A turntable 438 mm in diameter and 30 mm thick has a square tail at the back, under which a pinion drives the machine round. The pinion needs a guard that comes off for greasing.
- From the turning axis, the tail reaches 297 mm back and is 183 mm wide. Its two rear corners are rounded to 6 mm. Its rear edge has two M5 threads, 40 mm either side of the middle and 15 mm below the top.
- The round skirt beside it is 444 mm across, hangs to 100 mm below the turntable's top, and leaves a gap 190 mm wide.
- The pinion turns 210 mm behind the axis, with a radius of 33 mm.
- A sheet floor will be welded to the guard's lower edge.
- The guard must draw off straight backward. It may be leaned on.

Drawing off backward asks for a U that is open toward the axis. One strip of 3 mm S235, laser-cut and bent twice, gives it without a seam, and the same metal takes the weld of the floor.

Outside it is 190 mm wide, to fill the gap in the round skirt. Inside, that leaves 184 mm for a tail of 183, half a millimetre a side to slide on. The legs are 101 mm long and end where they meet the turntable's round edge. The height is 99.5 mm, just short of the skirt's 100.

The rear wall stands 54 mm behind the pinion's teeth. Two 5.5 mm holes in that wall meet the M5 threads, and they are all that holds it. The inner bend radius is 3 mm.

The model, in CadQuery:

```python
"""Tail skirt. Draws off backward with its floor, to set and grease the teeth.

The origin is in the middle of the outer rear face, at the lower edge: 300 behind the turning axis and 100 below the turntable's top. x points toward the axis, z up.
"""

import math
import cadquery as cq

CLEAR = {4: 4.5, 5: 5.5, 6: 6.6, 8: 9, 10: 11, 12: 13.5, 16: 17.5}  # ISO 273, medium


def both(size, middle=0):
    return (middle - size, middle + size)


TABLE_TOP, TABLE_T, SKIRT_D, SKIRT_T, SKIRT_Z = 635, 30, 444, 3, 535
TABLE_R = SKIRT_D / 2 - SKIRT_T
SKIRT_H = TABLE_TOP - SKIRT_Z
TAIL_X, TAIL_W = -300, 190
TAIL_LEG = -TAIL_X - math.sqrt(TABLE_R**2 - (TAIL_W / 2 - SKIRT_T) ** 2)
TAIL_PLAY, TAIL_SCREW_YS = 0.5, both(40)


def bent(length, width, radius):
    """A block from x = 0 forward, with its two upright rear edges rounded."""
    return (
        cq.Workplane("XY")
        .box(length, width, SKIRT_H - TAIL_PLAY, centered=(False, True, False))
        .edges("|Z and <X")
        .fillet(radius)
    )


inside = bent(TAIL_LEG - SKIRT_T, TAIL_W - 2 * SKIRT_T, SKIRT_T).translate((SKIRT_T, 0, 0))

holes = (
    cq.Workplane("YZ")
    .pushPoints([(y, SKIRT_H - TABLE_T / 2) for y in TAIL_SCREW_YS])
    .circle(CLEAR[5] / 2)
    .extrude(SKIRT_T)
)

skirt = bent(TAIL_LEG, TAIL_W, 2 * SKIRT_T).cut(inside).cut(holes)

result = skirt
```
